Design the shaft on which a manikin's arm swings at the shoulder. The arm's heater leads and water tubes must pass through it, in a way 12 mm wide.

Zero is the arm's inner face; count toward the chest. The arm ends in a printed nylon wall 12 mm thick, which can be recessed and take threaded inserts. From 5 to 10 mm is the chest wall, with a round opening of 58 mm. Two bearings of 20 mm bore lie behind it, their outermost faces at 8.5 and 55.5 mm; an inner ring ends at 23.8 mm diameter. A fixed 6 mm pin, 25 mm from the axis, reaches out to 4 mm from zero and must limit the swing to 230 degrees. A locking screw presses on the shaft at 41 mm.

A pull of 100 N at the hand bends the shaft with 45 N m. Humid air; twelve a year. The bearings go on from the chest end.

Forty-five newton metres have to get from steel into printed nylon, so the shaft grows into a wide flange: 80 mm across, 4 mm thick, sunk into the arm's wall. Six M5 screws on a 34 mm radius share the moment, and the worst insert sees 45 / (3 × 0.034) = 440 N. On that radius their heads clear the 54 mm collar, which itself passes the chest opening. One flat on the flange's rim keys it in its recess.

The shaft is 20 mm with a 12 mm bore: 45 N m / 684 mm³ = 66 MPa. I turn it from stainless 303. A 23 mm shoulder touches only the inner ring of the first bearing, and a circlip groove follows 0.05 mm behind the last.

The stop is an arc-shaped notch in the collar, 8 mm wide and 5 mm deep, open at the rim. It leaves 1 mm beyond the pin's end. The bore's edges are bevelled by 1 mm for the leads.

The part in CadQuery (millimetres):

```python
"""Shoulder shaft. z = 0 is the arm's inner face; the flange lies over it, in the arm, and the chest lies toward -z."""

import math
import cadquery as cq

TORSO_FACE, ARM_FACE = 143, 148  # the two sides of the shoulder gap
SHOULDER_RANGE = (-170, 60)
ARM_FLANGE_D = 80
ARM_FLANGE_T = 4
ARM_FLANGE_FLAT = 38
ARM_SCREW_R = 34
TORSO_END_WALL = 5


def polar(radius, angle):
    return radius * math.cos(math.radians(angle)), radius * math.sin(math.radians(angle))


SHAFT_D, SHAFT_BORE, SHAFT_END, SHAFT_SHOULDER_D, COLLAR_D, COLLAR_T = 20, 12, -60, 23, 54, 8  # k5
BRACKET_L = 44
BEARING_FLANGE_T = 1.5
BRACKET_FACE = TORSO_FACE - TORSO_END_WALL - ARM_FACE
CIRCLIP_GROOVE_D = 19
CIRCLIP_GROOVE_W = 1.3
CIRCLIP_Z = BRACKET_FACE - BRACKET_L - BEARING_FLANGE_T - 0.05
SHOULDER_STOP_AT = 25
SHOULDER_STOP_D = 6
SHOULDER_NOTCH_D = 8
NOTCH_DEPTH = 5
SHAFT_OUTLINE = [(SHAFT_D / 2 - 0.8, SHAFT_END), (SHAFT_D / 2, SHAFT_END + 0.8), (SHAFT_D / 2, BRACKET_FACE + BEARING_FLANGE_T), (SHAFT_SHOULDER_D / 2, BRACKET_FACE + BEARING_FLANGE_T),
                 (SHAFT_SHOULDER_D / 2, -COLLAR_T), (COLLAR_D / 2, -COLLAR_T), (COLLAR_D / 2, 0), (ARM_FLANGE_D / 2, 0), (ARM_FLANGE_D / 2, ARM_FLANGE_T - 0.5), (ARM_FLANGE_D / 2 - 0.5, ARM_FLANGE_T)]
SHAFT_PROFILE = [*SHAFT_OUTLINE, (SHAFT_BORE / 2 + 1, ARM_FLANGE_T), (SHAFT_BORE / 2, ARM_FLANGE_T - 1), (SHAFT_BORE / 2, SHAFT_END + 1), (SHAFT_BORE / 2 + 1, SHAFT_END)]
SHOULDER_NOTCH = (SHOULDER_RANGE[1] - SHOULDER_RANGE[0]) / 2 - math.degrees((SHOULDER_NOTCH_D - SHOULDER_STOP_D) / 2 / SHOULDER_STOP_AT) + 0.2  # half the arc of its centre line

circlip_groove = (
    cq.Workplane("XY", origin=(0, 0, CIRCLIP_Z - CIRCLIP_GROOVE_W))
    .circle((SHAFT_D + 1) / 2)
    .circle(CIRCLIP_GROOVE_D / 2)
    .extrude(CIRCLIP_GROOVE_W)
)
flat = (
    cq.Workplane("XY")
    .center(0, -ARM_FLANGE_FLAT - 2)
    .rect(ARM_FLANGE_D, 4)
    .extrude(ARM_FLANGE_T)
)
arm_screws = (
    cq.Workplane("XY")
    .polarArray(ARM_SCREW_R, 0, 360, 6)
    .circle(5.5 / 2)
    .extrude(ARM_FLANGE_T)
)

notch_inner = SHOULDER_STOP_AT - SHOULDER_NOTCH_D / 2
notch_outer = SHOULDER_STOP_AT + SHOULDER_NOTCH_D / 2
notch_start, notch_end = 90 - SHOULDER_NOTCH, 90 + SHOULDER_NOTCH
notch = (
    cq.Workplane("XY", origin=(0, 0, -COLLAR_T))
    .moveTo(*polar(notch_outer, notch_start))
    .threePointArc((0, notch_outer), polar(notch_outer, notch_end))
    .tangentArcPoint(polar(notch_inner, notch_end), relative=False)
    .threePointArc((0, notch_inner), polar(notch_inner, notch_start))
    .tangentArcPoint(polar(notch_outer, notch_start), relative=False)
    .close()
    .extrude(NOTCH_DEPTH)
)

result = (
    cq.Workplane("XZ")
    .polyline(SHAFT_PROFILE)
    .close()
    .revolve(360, (0, 0), (0, 1))
    .cut(circlip_groove)
    .cut(flat)
    .cut(arm_screws)
    .cut(notch)
)
```
